A quadcopter lands on two skids made of thin laminate tube, 10 mm outside and 8 mm inside. The sawn ends are sharp and fray, and they scratch gym floors. I need something to close each end.

With the tube's end face at z = 0 and the tube running toward -z, the last 12 mm is bare. From there a 21 mm foam sleeve begins, and your part should meet it so no tube shows. The floor is 10.5 mm below the tube's axis. Students fit and replace this by hand, without glue or tools, and it must stay on through landings and transport. We need 2,000 a year.

Holding on without glue calls for a part that stretches, so the cap is moulded in TPE with a 9.75 mm bore. On the 10 mm tube it stretches by about 2.6%, which grips but still pushes on by hand. A 0.3 mm flare at the mouth starts it over the sawn edge.

The skirt is 12 mm deep, so it covers the bare length and meets the sleeve. Its wall is about 1 mm. The outside narrows from 12.0 mm at the mouth to about 11.6 mm at the closed end, which lets it leave the mould and keeps it well above the floor. The end is 1.3 mm thick where the tube bears on it, with a 1 mm radius on the outer edge so that it doesn't mark floors. A shallow dimple sits in the middle of the end.

The model, in CadQuery:

```python
"""Skid cap. The skid's end bears on z = 0."""

import math
import cadquery as cq

DRAFT = 1
SKID_D = 10
SOFT_BORE = SKID_D - 0.25  # sleeves and caps stretch over the skid
CAP_D, CAP_DEPTH, CAP_END, CAP_DIMPLE, CAP_DIMPLE_DEPTH = 11.8, 12, 1.3, 3, 0.4
TAN_DRAFT = math.tan(math.radians(DRAFT))


def section(points):
    """A half section (radius, height) to revolve about z."""
    return cq.Workplane("XZ").polyline(points).close()


r = CAP_D / 2
cap = (
    section([
        (0, 0),
        (SOFT_BORE / 2, 0),
        (SOFT_BORE / 2, 0.3 - CAP_DEPTH),
        (SOFT_BORE / 2 + 0.3, -CAP_DEPTH),
        (r + CAP_DEPTH * TAN_DRAFT / 2, -CAP_DEPTH),
        (r - 0.1, CAP_END),
        (CAP_DIMPLE / 2, CAP_END),
        (CAP_DIMPLE / 2 - 0.4, CAP_END - CAP_DIMPLE_DEPTH),
        (0, CAP_END - CAP_DIMPLE_DEPTH),
    ])
    .revolve(360, (0, 0, 0), (0, 1, 0))
    .faces(">Z")
    .edges(cq.selectors.RadiusNthSelector(-1))
    .fillet(1)
)

result = cap
```
